On top of a robot's forearm a small steel plate carries the electrical socket for the gripper. The joint between plate and forearm must keep out dust and splashes.

All positions are from the socket's centre, x along the forearm:
- The plate is 2 mm thick and reaches from x = −20 to +43 and 18 mm to each side, with 4 mm corner radii.
- It sits on a flat milled pad that is slightly larger.
- Under the socket the pad has a 25 mm bore for the wires and the socket's nut.
- Six M3 screws stand at x = −15.5, 18 and 38.5, each 13.5 mm to either side. Their threads open into the forearm's inside. They go in with medium thread locker, which also seals the threads.
- When the screws are tight, the plate stands 0.8 mm off the pad.
- Workshop air at 5 to 40 °C, with traces of oil and grease; 400 robots a year, one joint on each.

Water could get in through the bore and also along the six screws, since their threads are open to the inside. A ring round the bore would seal only the first, and leave the threads to their locker alone. The gasket therefore covers the whole plate, and each screw has rubber all round it. This stops water that comes in from the plate's edge. It can't stop water that creeps under a screw's head and down through the plate's hole: there the thread locker is the only seal, so no screw may go in without it.

It is 1 mm NBR, which bears oil. The 0.8 mm gap squeezes it by a fifth: enough to seal, and gentle on a plate of only 2 mm.

The outline follows the plate, 63 × 36 mm with 4 mm corners, so nothing shows at the edge. The main hole is 25 mm, as wide as the bore, and leaves room for the nut. The screw holes are 3.4 mm. The narrowest rubber, between a screw hole and the edge, is 4.5 − 1.7 = 2.8 mm. Laser cutting from sheet needs no die.

The part in CadQuery (millimetres):

```python
"""Socket gasket. X runs along the forearm from the wrist's axis, so the socket's centre, the brief's datum, is at X = 159."""

import cadquery as cq

GASKET = 1
CLEAR = {3: 3.4, 4: 4.5, 5: 5.5, 6: 6.6, 10: 11}

TOOL_PLATE = (139, -18, 202, 18)
TOOL_SOCKET = (159, 0)
TOOL_WAY = 25
TOOL_SCREWS = [(x, z) for x in (143.5, 177, 197.5) for z in (-13.5, 13.5)]

x0, y0, x1, y1 = TOOL_PLATE

result = (
    cq.Workplane("XY")
    .moveTo((x0 + x1) / 2, (y0 + y1) / 2)
    .rect(x1 - x0, y1 - y0)
    .extrude(GASKET)
    .edges("|Z")
    .fillet(4)
    .faces(">Z")
    .workplane(origin=(0, 0, GASKET))
    .pushPoints(TOOL_SCREWS)
    .hole(CLEAR[3])
    .faces(">Z")
    .workplane(origin=(0, 0, GASKET))
    .pushPoints([TOOL_SOCKET])
    .hole(TOOL_WAY)
)
```
